A drone's left wing slides onto two tubes and butts against the foam body at x 225. This rib is the body's face there. Sizes in mm: x outward, y aft from the nose, z up.

- Body section at the joint: y 187 to 604, 27.5 above and 16.8 below the chord plane, thin behind y 570.
- Two sleeves, 12 in diameter, at y 368 and 494, z −2. Each brings up to 39 N upward.
- A socket, 12 x 5.2, at y 466, z −2.
- The wing's tongue, 12 wide and 4.4 thick, top at z 21.95, enters 13 deep at y 353. A thumb screw M3 at x 218 clamps it from above, over a 7 mm spring washer.
- The wing's catch reaches 4 inward over the rib at y 285 to 299, its underside rising from z 28 at the joint to 28.1 at its tip.
- The tongue keeps the wing from sliding off outward.
- Keep it light.
- 2,000 a year.

Soft foam cannot hold a wing's lock or keep two sleeves in place, so the rib is a hard cap over the body's end. With this many openings and a lock seat in one piece, I injection mould it in ASA, drawn along the span.

The plate is 1.8 mm thick. A 1.5 mm flange reaches 14 mm inward from the joint, 12.2 mm of it over the foam. It is let in so that it stands only 0.3 mm proud at the joint and 0.6 mm at its inner edge, and passes under the wing's catch: at the catch's tip, 4 mm inward, the flange's top is at z 28.03, below the catch's 28.1. It widens slightly inward, so it leaves the mould and slides onto the foam. It stops at y 570, before the section becomes thin.

The lock seat is a shelf 4.4 mm thick and 16 mm wide above a window of 12.6 x 4.9 mm for the tongue. Its 3.6 mm screw hole stands across the draw and needs a side pin. A recess 0.5 mm deep takes the washer. Under the flange, the shelf's flanks close in by 0.2 mm a side toward the body, to leave the inner half of the mould. Above the flange, that taper would lock them in the outer half, so there they open out by 0.2 mm a side instead, and a side pin, stepped for the recess, is enough. The shelf is 2.4 times as thick as the plate and would sink or hold voids if the thin walls froze first and cut it off from the gate, so I gate the mould at the shelf's inner end. The gate's mark then faces foam, not the wing.

Two windows, 66 x 26 and 68 x 20 mm, lighten the plate ahead of the sleeves and between them.

CAD program (build123d, mm):

```python
"""Left body rib."""

import math
from functools import cache
from build123d import *

DRAFT = 3
GLUE = 0.05  # bond line
M3_COARSE = 3.6
EDGE = 1.5  # half of the trailing edge
CHORDS = [1 - math.cos(math.pi * k / 24) for k in range(13)]
WING_TOP = (0, 0.21, 0.44, 0.65, 0.83, 0.96, 1, 0.9, 0.69, 0.47, 0.29, 0.13, 0)
WING_BOTTOM = (0, 0.27, 0.5, 0.68, 0.81, 0.9, 0.96, 1, 1, 0.95, 0.77, 0.45, 0)
BODY_TOP = (0, 0.13, 0.28, 0.47, 0.66, 0.83, 0.94, 1, 1, 0.91, 0.72, 0.42, 0)
BODY_BOTTOM = (0, 0.15, 0.31, 0.5, 0.7, 0.87, 0.97, 1, 1, 1, 0.95, 0.5, 0)
POD_RISE = (0, 0, 0, 0, 0, 0, 0, 0, 0, 0, 0.06, 0.4, 1)
ROOT = 225
POD_END, THRUST_LINE = 714, -8
DROOP, DROOP_TO = 10, 140
BODY_ROWS = [
    (0, 0, POD_END, 62, 65, 1, 34),
    (15, 5, POD_END, 62, 65, 1, 33.5),
    (28, 15, POD_END, 61, 65, 1, 31),
    (38, 26, POD_END, 60, 64, 1, 25),
    (45, 35, 713, 59, 64, 0.98, 12),
    (52, 45, 704, 58, 63, 0.95, 2),
    (65, 62, 686, 57, 62, 0.88, 0),
    (85, 88, 664, 54, 59, 0.76, 0),
    (110, 116, 646, 47, 49, 0.55, 0),
    (145, 143, 625, 37, 32, 0.24, 0),
    (185, 167, 606, 29, 20, 0.05, 0),
    (ROOT, 187, 604, 27, 16, 0, 0)]
SPLIT = -2  # the sleeves and the socket lie at this height
RIB_PLATE, RIB_PROUD, RIB_SUNK = 1.8, 0.3, 1.2
RIB_CORNER = 1  # between plate and flange, inside
RIB_WINDOWS = [(302, 5, 66, 26), (417, 0, 68, 20)]  # middle, length, height
BODY_FLANGE = 14
RIB_TO = 570
RIB_BEVEL = 10
LOCK_X, LOCK_Y, LOCK_TOP, LOCK_T, LOCK_W, LOCK_WASHER = 218, 353, 26.4, 4.4, 12, 0.5
TUBE_YS = (368, 494)
SLEEVE_D = 12
PLUG_Y = 466
PLUG_W = 12
PLUG_H = 5.2
LOW = (Align.CENTER, Align.CENTER, Align.MIN)
sin, cos, tan = (lambda a, f=f: f(math.radians(a)) for f in (math.sin, math.cos, math.tan))


def oblong(x0, x1, y0, y1):
    return [(x1, y0), (x1, y1), (x0, y1), (x0, y0)]


def outline(corners, radius, grow=0.0, z=0.0):
    """A polygon that runs anticlockwise, with round corners (one radius, or one for each), grown outward."""
    points, count = [Vector(x, y, z) for x, y in corners], len(corners)
    radii, turns = radius if isinstance(radius, list) else [radius] * count, []
    for k, (p, r) in enumerate(zip(points, radii)):
        a, b = (p - points[k - 1]).normalized(), (points[(k + 1) % count] - p).normalized()
        turn = math.atan2(a.cross(b).Z, a.dot(b))
        way, outward = math.copysign(1, turn), Vector(a.Y + b.Y, -a.X - b.X).normalized()
        p, r = p + outward * (grow / math.cos(turn / 2)), r and r + way * grow
        back = r * math.tan(abs(turn) / 2)
        turns.append((p - a * back, p - outward * (way * r * (1 / math.cos(turn / 2) - 1)), p + b * back, r))
    edges = []
    for k, (start, middle, end, r) in enumerate(turns):
        edges += [Edge.make_three_point_arc(start, middle, end)] if r else []
        edges.append(Edge.make_line(end, turns[(k + 1) % count][0]))
    return Wire(edges)


def pocket(corners, radius, floor, depth, draft=DRAFT, grow=0.0):
    """The cutter of a moulded pocket: it opens upward from its floor, or downward if the depth is negative."""
    rims = [outline(corners, radius, grow + h * tan(draft), floor + math.copysign(h, depth)) for h in (0, abs(depth))]
    walls = []
    for a, b in zip(*(rim.order_edges() for rim in rims)):
        if a.geom_type == GeomType.LINE:
            walls.append(Face(Wire.make_polygon([a @ 0, a @ 1, b @ 1, b @ 0])))
        else:
            walls.append(Face.revolve(Edge.make_line(a @ 0, b @ 0), math.degrees(a.length / a.radius), Axis(a.arc_center, (a % 0).cross(a % 1))))
    return Solid(Shell([*map(Face, rims), *walls])).fix()


def cut(*cutters):
    """Takes the cutters from the part being built, one after the other."""
    for cutter in cutters:
        add(cutter, mode=Mode.SUBTRACT)


def rod(d, length, place):
    return Solid.make_cylinder(d / 2, length, Plane(place))


def block(x0, x1, y0, y1, z0, z1):
    return Solid.make_box(x1 - x0, y1 - y0, z1 - z0, Plane((x0, y0, z0)))


def row_at(rows, x):
    a, b = next(((a, b) for a, b in zip(rows, rows[1:]) if x <= b[0]), rows[-2:])
    return [u + (v - u) * (x - a[0]) / (b[0] - a[0]) for u, v in zip(a, b)]


def section_points(x, nose, tail, mean, above, below):
    """A section's points, from the trailing edge over the top, round the nose and back underneath."""
    side = lambda heights, way: [Vector(x, nose + s * (tail - nose), mean(s) + way * (h + EDGE * s)) for s, h in zip(CHORDS, heights)]
    return side(above, 1)[::-1] + side(below, -1)[1:]


def body_points(x, nose, tail, crown, keel, share, pod):
    mean = lambda s: -DROOP * max(0, 1 - nose / DROOP_TO) * (1 - s) ** 6
    blend = lambda wing, body, high, rise: [high * (w + share * (b - w)) + rise * p for w, b, p in zip(wing, body, POD_RISE)]
    depth = pod - 2 * THRUST_LINE * math.tanh(pod / 10)
    return section_points(x, nose, tail, mean, blend(WING_TOP, BODY_TOP, crown, pod), blend(WING_BOTTOM, BODY_BOTTOM, keel, depth))


def foil(points, grow=0.0, x=None):
    """The section through these points, grown outward, and shifted to the station x."""
    ways = [(points[min(k + 1, len(points) - 1)] - points[max(k - 1, 0)]).normalized() for k in range(len(points))]
    points = [Vector(p.X if x is None else x, p.Y + grow * w.Z, p.Z - grow * w.Y) for p, w in zip(points, ways)]
    return Wire([Edge.make_spline(points, parameters=list(range(len(points)))), Edge.make_line(points[-1], points[0])])


def body_rib_loft(start, past, grow):
    """The body's root section and the one a flange further in, as a cap that draws off along the span."""
    inner, root = ROOT - BODY_FLANGE, body_points(*BODY_ROWS[-1])
    return Solid.make_loft([foil(body_points(*row_at(BODY_ROWS, inner)), grow + 0.3, inner - past), foil(root, grow, start)], ruled=True)


def rib_seat(loft, x, way):
    """What a rib caps, with the edge of its end face at x rounded; it runs out behind the rib's plate, at a slant."""
    near, far = x - 5 * way, x + 25 * way
    seat = (loft & pocket([(near, 150), (far, 150), (far, RIB_TO + 6), (near, RIB_TO + 3)], 0, -40, 80, 0)).solid()
    end = min(seat.faces().filter_by(Axis.X), key=lambda face: abs(face.center().X - x))
    return seat.fillet(RIB_CORNER, [end.edges().sort_by(SortBy.LENGTH)[-1]])


def body_rib_seat(gap=0.0):
    return rib_seat(body_rib_loft(ROOT - RIB_PLATE, 1, -RIB_SUNK - gap), ROOT - RIB_PLATE, -1)


def body_rib_plan(grow=0.0):
    inner = ROOT - BODY_FLANGE
    return pocket([(ROOT + 1, 150), (ROOT + 1, RIB_TO), (ROOT - 4, RIB_TO), (inner, RIB_TO - RIB_BEVEL), (inner, 150)], 0, -40, 80, 0, grow)


def rib_holes():
    """Through the rib's plate: the two sleeves, the windows and the socket."""
    holes = [rod(SLEEVE_D + 2 * GLUE, 8, Pos(ROOT - 4, y, SPLIT) * Rot(Y=90)) for y in TUBE_YS]
    holes += [Pos(ROOT - 4, y, z) * Rot(Y=90) * pocket(oblong(-h / 2, h / 2, -l / 2, l / 2), 7, 0, 8, 0) for y, z, l, h in RIB_WINDOWS]
    return holes + [block(ROOT - 4, ROOT + 4, PLUG_Y - PLUG_W / 2 - GLUE, PLUG_Y + PLUG_W / 2 + GLUE, SPLIT - PLUG_H / 2 - GLUE, SPLIT + PLUG_H / 2 + GLUE)]


def lock_window():
    return block(ROOT - 4, ROOT + 1, LOCK_Y - LOCK_W / 2 - 0.3, LOCK_Y + LOCK_W / 2 + 0.3, LOCK_TOP - 2 * LOCK_T - 0.5, LOCK_TOP - LOCK_T)


def span_loft(*stations):
    """A lug along the span, through oblongs (x, y0, y1, z0, z1)."""
    return Solid.make_loft([Wire.make_polygon([(x, y, z) for y, z in oblong(y0, y1, z0, z1)]) for x, y0, y1, z0, z1 in stations], ruled=True)


@cache
def make_left_body_rib():
    half = LOCK_W / 2 + 2
    with BuildPart() as rib:
        add(body_rib_loft(ROOT, 0, RIB_PROUD))
        add(span_loft((ROOT, LOCK_Y - half, LOCK_Y + half, LOCK_TOP - LOCK_T, LOCK_TOP),
                      (ROOT - BODY_FLANGE, LOCK_Y - half - 0.2, LOCK_Y + half + 0.2, LOCK_TOP - LOCK_T, LOCK_TOP + 0.15)))  # the lock screw's seat above the flange: it widens inward, to leave the mould's outer half
        add(body_rib_seat(), mode=Mode.SUBTRACT)
        add(body_rib_plan(), mode=Mode.INTERSECT)
        add(span_loft((ROOT - 1, LOCK_Y - half, LOCK_Y + half, LOCK_TOP - LOCK_T, LOCK_TOP - 1),
                      (ROOT - BODY_FLANGE, LOCK_Y - half + 0.2, LOCK_Y + half - 0.2, LOCK_TOP - LOCK_T + 0.15, LOCK_TOP - 1)))  # the seat under the flange: it narrows inward, to leave the inner half
        cut(*rib_holes(), lock_window())
        with Locations((LOCK_X, LOCK_Y, LOCK_TOP - LOCK_WASHER)):
            Cylinder(M3_COARSE / 2, 12, mode=Mode.SUBTRACT)
            Cylinder(4, 2, align=LOW, mode=Mode.SUBTRACT)
    return rib.part


result = make_left_body_rib()
```
